- Front shell of a portable radio with record player: carries the receiver, lifts off, stands alone. 50,000 a year.
- Millimetres from the seam's centre: x right, y up, z forward. Ground: y −83.
- Base: rim 268 × 162, arched 3; lip 2.5 high, 1 thick, 1.2 inside the rim.
- Hinges left, catches right, at y ±50: hole pairs 8 apart at z 11, 7 apart at z 15.
- Loudspeaker: Ø100, rim 5, gasket 1.5 pressed to 1, opening Ø92, at (13, −9.5).
- Boards: 54 × 86 hole patterns at (−80, −9) and (95, −9), front faces at z 29.
- Aerial: Ø10 × 140 along x, centre (30, −67, 33).
- Grille panel on z 47, over a dust cloth, 98 square and 0.5 thick; Ø3 pegs at (−108, 43), (0, 43), (112, 43), (±112, −62), (0, −63); Ø4.5 badge hole at (−117, 43.2).
- Ø9 hubs at (88, −29), (114, −41.7), (87, 5.5); Ø4 axle at (114, −16.3).

One shell must locate everything in the receiver, so I mould it in high-impact polystyrene with all the seats built in. Side walls are 2.2 mm with 1.5° of draft, and the front is 2 mm. Slides form the hinge and catch holes.

- The sides run to z 42, then bevel in to a flat front at z 47, large enough for the grille panel. The panel also hides the gate.
- A rebate 2.8 mm deep leaves 0.2 mm round the base's lip.
- Eight bosses reach 16 mm back from the front wall to the boards. They are cored for tapping screws, which also avoids thick lumps behind the face.
- Four short posts end level with the back of the loudspeaker's rim, so that screws with wide washers can clamp it on its gasket.
- Two 1.8 mm ribs, at x −30 and 90, cradle the aerial.
- A recess 0.5 mm deep takes the dust cloth, so the panel still lies flat.
- Two ribs under the shell, 229 mm apart, reach the ground and let the lid stand by itself. Straight ribs would drag in the mould along their 41 mm, so their sides and lower edges taper 0.5° toward the front, 0.36 mm on each face. Their tops lie deep enough in the wall to stay joined to it along the whole taper. Standing alone, the lid leans 0.5° forward, which shifts its weight by less than 1 mm.

The model, in FreeCAD:

```python
"""Lid."""

import FreeCAD as App
import Part
from FreeCAD import Vector
from math import atan2, cos, degrees, radians, sin, sqrt, tan


def polar(r, angle, about=(0, 0)):
    return (about[0] + r * cos(radians(angle)), about[1] + r * sin(radians(angle)))


HALF_W, HALF_H, ARCH, CORNER = 134, 81, 3, 4
WALL, PLATE, DRAFT = 2.2, 2, 1.5
LID_SIDE = 42
LID_FRONT = 47
FLAT_X, FLAT_Y = 123.5, (-68.5, 53)
FOOT_X = 114.5
LID_FOOT = 41
FLOOR = -83
LIP_H, LIP_T = 2.5, 1
LID_IN = LID_FRONT - PLATE
BOSS_D = 6.4
PILOT_D = 2.3
RIVET_HOLE = 2.2
FITTING_Y = (-50, 50)
LEAF_RIVETS = [(-11, -4), (-11, 4)]
CATCH_RIVETS = [(-15, -3.5), (-15, 3.5)]
BADGE_HOLE = (-117, 43.2)
BADGE_HOLE_D = 4.5
PEGS = [(-108, 43), (0, 43), (112, 43), (-112, -62), (0, -63), (112, -62)]
PEG_D = 3
CLOTH_T, CLOTH_SIZE = 0.5, 98
DIAL_AT = (88, -29)
MODULE, POINTER_TEETH, PINION_TEETH = 0.75, 63, 14
THUMB_WAY = 26
AXLE_D = 4
TUNING_AT, VOLUME_AT = (polar(MODULE * (POINTER_TEETH + PINION_TEETH) / 2, way, DIAL_AT) for way in (THUMB_WAY, -THUMB_WAY))
SELECTOR_AT = (87, 5.5)
HUB_D = 9
SPEAKER_AT = (13, -9.5)
SPEAKER_D = 100
SPEAKER_RIM = 5
SOUND_D = 92
GASKET_FITTED = 1
CLAMP_Z = LID_IN - GASKET_FITTED - SPEAKER_RIM
SPEAKER_SCREWS = [polar(SPEAKER_D / 2 + 3.3, 45 + 90 * k, SPEAKER_AT) for k in range(4)]
TUNER_AT = (95, -9)
AMPLIFIER_AT = (-80, -9)
BOARD_TOP = 29
BOARD_HOLES = [(x, y) for x in (-27, 27) for y in (-43, 43)]
BOARD_BOSSES = [(cx + x, cy + y) for cx, cy in (AMPLIFIER_AT, TUNER_AT) for x, y in BOARD_HOLES]
ROD_D = 10
ROD_L = 140
ROD_AT = (30, -67, 33)
CRADLE_X = (-30, 90)


def post(spots, d, z0, z1, taper=1):
    """Round posts from z0 to z1, d across at z1 and wider toward z0."""
    height = abs(z1 - z0)
    root = d + 2 * height * tan(radians(taper))
    way = Vector(0, 0, z1 - z0)
    if taper:
        return [Part.makeCone(root / 2, d / 2, height, Vector(x, y, z0), way) for x, y in spots]
    return [Part.makeCylinder(d / 2, height, Vector(x, y, z0), way) for x, y in spots]


def bore(spots, d, z0, z1):
    return post(spots, d, z0, z1, 0)


def pilot(spots, mouth, end):
    """Cored holes for tapping screws."""
    return post(spots, PILOT_D + 0.05 - 2 * abs(end - mouth) * tan(radians(0.55)), mouth, end, 0.55)


def side_holes(spots, side):
    """Rivet holes at (y, z) through the right (1) or left (-1) wall."""
    return [
        Part.makeCylinder(RIVET_HOLE / 2, 5, Vector(side * (HALF_W - 4), y, z), Vector(side, 0, 0))
        for y, z in spots
    ]


def ring(points, z):
    """Closed polygon at height z."""
    return Part.makePolygon([Vector(x, y, z) for x, y in points + points[:1]])


def outline(inset, half_w=HALF_W, ys=(-HALF_H, HALF_H), arch=ARCH, r=CORNER, z=0, lean=0):
    """The case seen from the front: straight sides, arched top and bottom.

    At height z, with all its walls moved in by lean.
    """
    x = half_w - inset
    bend = (x**2 + arch**2) / (2 * arch) - lean  # radius of the arches
    x -= lean
    bottom, top = ys[0] + inset + lean, ys[1] - inset - lean
    r = max(r - inset, 2) - lean
    # centres of the corner rounds, and the angle each one sweeps
    cx = x - r
    reach = sqrt((bend - r) ** 2 - cx**2)
    drop = bend - reach
    sweep = degrees(atan2(reach, cx))
    corners = [
        [Vector(*polar(r, start + sweep * t, centre), z) for t in (0, 0.5, 1)]
        for centre, start in (
            ((cx, top - drop), 0),
            ((-cx, top - drop), 180 - sweep),
            ((-cx, bottom + drop), 180),
            ((cx, bottom + drop), -sweep),
        )
    ]
    right_top, left_top, left_bottom, right_bottom = corners
    return Part.Wire([
        Part.Arc(*right_top).toShape(),
        Part.Arc(right_top[2], Vector(0, top, z), left_top[0]).toShape(),
        Part.Arc(*left_top).toShape(),
        Part.LineSegment(left_top[2], left_bottom[0]).toShape(),
        Part.Arc(*left_bottom).toShape(),
        Part.Arc(left_bottom[2], Vector(0, bottom, z), right_bottom[0]).toShape(),
        Part.Arc(*right_bottom).toShape(),
        Part.LineSegment(right_bottom[2], right_top[0]).toShape(),
    ])


LID_HINGE_HOLES = [(y + v, -u) for y in FITTING_Y for u, v in LEAF_RIVETS]
CATCH_HOLES = [(y + v, -u) for y in FITTING_Y for u, v in CATCH_RIVETS]


def lid_form(inset):
    """The bevelled body of the lid, or the room inside it."""
    side = LID_SIDE - 0.75 * inset
    seam = outline(inset)
    shoulder = outline(inset, z=side, lean=side * tan(radians(DRAFT)))
    flat = outline(0, FLAT_X - inset / 3, FLAT_Y, 0.2, 2, z=LID_FRONT - inset * PLATE / WALL)
    form = Part.makeLoft([seam, shoulder, flat], True, True)
    if not inset:
        form = form.makeFillet(1.2, [e for e in form.Edges if abs(e.CenterOfMass.z - LID_SIDE) < 0.1])
    return form


def feet(length):
    """Two ribs under a shell, from the seam to that z."""
    height = -HALF_H + ARCH + 1 - FLOOR  # keeps the tapered top inside the wall
    root = 2.7 / 2
    tip = root - height * tan(radians(6))

    def section(z):
        slim = z * tan(radians(0.5))  # draft toward the front
        low, high = slim, height - slim
        a, b = (tip + y * tan(radians(6)) - slim / cos(radians(6)) for y in (low, high))
        return ring([(-a, FLOOR + low), (a, FLOOR + low), (b, FLOOR + high), (-b, FLOOR + high)], z)

    rib = Part.makeLoft([section(0), section(length)], True, True)
    return [rib.translated(Vector(-FOOT_X, 0, 0)), rib.translated(Vector(FOOT_X, 0, 0))]


def cradle_section(x, slim, z):
    a, b = (1.8 - slim) / 2, (ROD_D + 5 - slim) / 2
    y = ROD_AT[1]
    return ring([(x - a, y - b), (x + a, y - b), (x + a, y + b), (x - a, y + b)], z)


# the aerial rod and its way in
rod_r = (ROD_D + 0.1) / 2
rod_x, (rod_y, rod_z) = ROD_AT[0] - ROD_L / 2, ROD_AT[1:]
near, far = Vector(rod_x, rod_y - rod_r, rod_z), Vector(rod_x, rod_y + rod_r, rod_z)
down = Vector(0, 0, -10)
rod_slot = Part.Face(Part.Wire([
    Part.Arc(far, Vector(rod_x, rod_y, rod_z + rod_r), near).toShape(),
    Part.LineSegment(near, near + down).toShape(),
    Part.LineSegment(near + down, far + down).toShape(),
    Part.LineSegment(far + down, far).toShape(),
])).extrude(Vector(ROD_L, 0, 0))

room = lid_form(WALL)
for x in CRADLE_X:  # cradles of the aerial rod
    drop = LID_FRONT - (ROD_AT[2] - 2.5)
    slim = 2 * drop * tan(radians(0.6))
    cradle = Part.makeLoft(
        [cradle_section(x, slim, LID_FRONT - drop), cradle_section(x, 0, LID_FRONT)], True, True
    )
    room = room.cut(cradle.cut(rod_slot))

rebate = Part.Face(outline(LIP_T)).extrude(Vector(0, 0, LIP_H + 0.3))
cloth_side = CLOTH_SIZE + 0.6
cloth = Part.makeBox(
    cloth_side,
    cloth_side,
    CLOTH_T,
    Vector(SPEAKER_AT[0] - cloth_side / 2, SPEAKER_AT[1] - cloth_side / 2, LID_FRONT - CLOTH_T),
)

lid = lid_form(0).fuse(feet(LID_FOOT)).cut(room)
lid = lid.cut(rebate)  # rebate for the base's lip
# speaker opening, cloth recess and bosses
lid = lid.cut(cloth)
lid = lid.fuse(
    post(SPEAKER_SCREWS, BOSS_D - 0.4, LID_IN, CLAMP_Z)
    + post(BOARD_BOSSES, BOSS_D, LID_IN, BOARD_TOP)
    + post([TUNING_AT], AXLE_D + 3.4, LID_IN, LID_IN - 4)
)
lid = lid.cut(bore([SPEAKER_AT], SOUND_D, LID_IN, LID_FRONT))
lid = lid.cut(
    pilot(SPEAKER_SCREWS, CLAMP_Z, LID_FRONT)
    + pilot(BOARD_BOSSES, BOARD_TOP, LID_IN)
    + bore([TUNING_AT], AXLE_D + 0.2, LID_IN - 4, LID_FRONT)
    + bore([DIAL_AT, VOLUME_AT, SELECTOR_AT], HUB_D + 1.5, LID_IN, LID_FRONT)
    + bore(PEGS, PEG_D + 0.2, LID_IN, LID_FRONT)
    + bore([BADGE_HOLE], BADGE_HOLE_D + 1, LID_IN, LID_FRONT)
    + side_holes(LID_HINGE_HOLES, -1)
    + side_holes(CATCH_HOLES, 1)
)

result = lid.removeSplitter()
Part.show(result)
```
